To cool an enclosed mains motor, a fan on the rear of its shaft should draw about 1.6 L/s of air past the windings and push it straight out through the cover's back, turning at about 2,670 rpm, clockwise seen from behind. The shaft is 6.005 mm in diameter; measured forwards from its rear end, a flat 0.5 mm deep runs to 7.7 mm, a 9 mm retaining clip reaches up to 1.95 mm, and the motor's nearest part, a 24 mm boss, ends at 15 mm. The cover forms a 68.7 mm duct, and its back wall lies 1.5 mm behind the shaft's end, with vents between 15 and 32 mm radius; expect air up to 65 °C, a motor estimated at 110 °C, and a need for 20,000 fans a year.

The duct and the vents behind it call for an axial fan. At 66 mm across, it leaves about 1.4 mm to the duct, so little air slips back round the tips.

Seven blades cover 38° each, 266° in all. None overlaps the next, so a mould that opens along the shaft can form them. Each blade rises 6.5 mm over its arc at every radius, which advances about 60 mm a turn, or 2.7 m/s. The wanted flow needs 1.6 L/s / 2,970 mm² = 0.54 m/s; the rest allows for the resistance of motor and vents.

The middle is a 24 mm dish, inside the ring of vents. Its hub has a D-shaped bore of 5.95 mm, a light press on the shaft, and the flat drives it. The clip behind and the end of the flat in front hold it endwise; a lead-in helps it on.

Injection moulded PA6 is tough and keeps its shape on a hot shaft.

CAD program (CadQuery, mm):

```python
"""Fan. An axial fan: it draws the air along the motor and blows it out at the back.

z runs forwards from the fan's back face, which lies 1.95 mm ahead of the shaft's rear end.
"""

from math import radians, tan
import cadquery as cq

FLAT = 0.5
BEARING_BORE = 6
FAN_D, FAN_H, FAN_T, FAN_BLADES, FAN_BLADE_ARC, FAN_DISC_R, FAN_HUB_R, FAN_HUB_H = 66, 8, 1.5, 7, 38, 12, 5, 6.5


def lean(depth, angle):
    return depth * tan(radians(angle))


def d_shape(d, flat, length):
    """A round bar with a flat underneath."""
    bar = cq.Workplane("XY").circle(d / 2).extrude(length)
    return bar.intersect(cq.Workplane("XY").box(d + 1, d, length, centered=(True, True, False)).translate((0, flat, 0)))


def make_ring(outside, bore, length):
    return cq.Workplane("XY").circle(outside / 2).circle(bore / 2).extrude(length)


def make_blades(section):
    """The fan's blades, lofted from hub to tip through section(half chord); their pitch is the same at every radius."""
    root, tip = FAN_DISC_R - 2, FAN_D / 2 + 1
    blade = (
        cq.Workplane("YZ", origin=(root, 0, 0))
        .polyline(section(lean(root, FAN_BLADE_ARC / 2))).close()
        .workplane(offset=tip - root)
        .polyline(section(lean(tip, FAN_BLADE_ARC / 2))).close()
        .loft()
    )
    blades = blade
    for k in range(1, FAN_BLADES):
        blades = blades.union(blade.rotate((0, 0, 0), (0, 0, 1), 360 * k / FAN_BLADES))
    return blades


blades = make_blades(lambda half: [(-half, 0), (half, FAN_H - FAN_T), (half, FAN_H), (-half, FAN_T)])
blades = blades.intersect(make_ring(FAN_D, 2 * FAN_DISC_R - FAN_T, FAN_H))

hub = (
    cq.Workplane("XZ")
    .polyline([(0, 0), (FAN_DISC_R, 0), (FAN_DISC_R, FAN_H), (FAN_DISC_R - FAN_T + 0.2, FAN_H), (FAN_DISC_R - FAN_T, FAN_T),
               (FAN_HUB_R + 0.2, FAN_T), (FAN_HUB_R, FAN_HUB_H), (0, FAN_HUB_H)])
    .close()
    .revolve(360, (0, 0), (0, 1))
    .faces(cq.selectors.NearestToPointSelector((0, 0, FAN_T))).edges()  # both corners of the groove's floor
    .fillet(0.6)
)

lead_in = cq.Workplane(obj=cq.Solid.makeCone(BEARING_BORE / 2 + 0.1, BEARING_BORE / 2 + 0.4, 1, pnt=cq.Vector(0, 0, FAN_HUB_H - 1)))

result = (
    blades.union(hub)
    .cut(d_shape(BEARING_BORE - 0.05, FLAT, FAN_HUB_H))  # the flat drives it; the flat's end and the clip hold it
    .cut(lead_in)
)
```
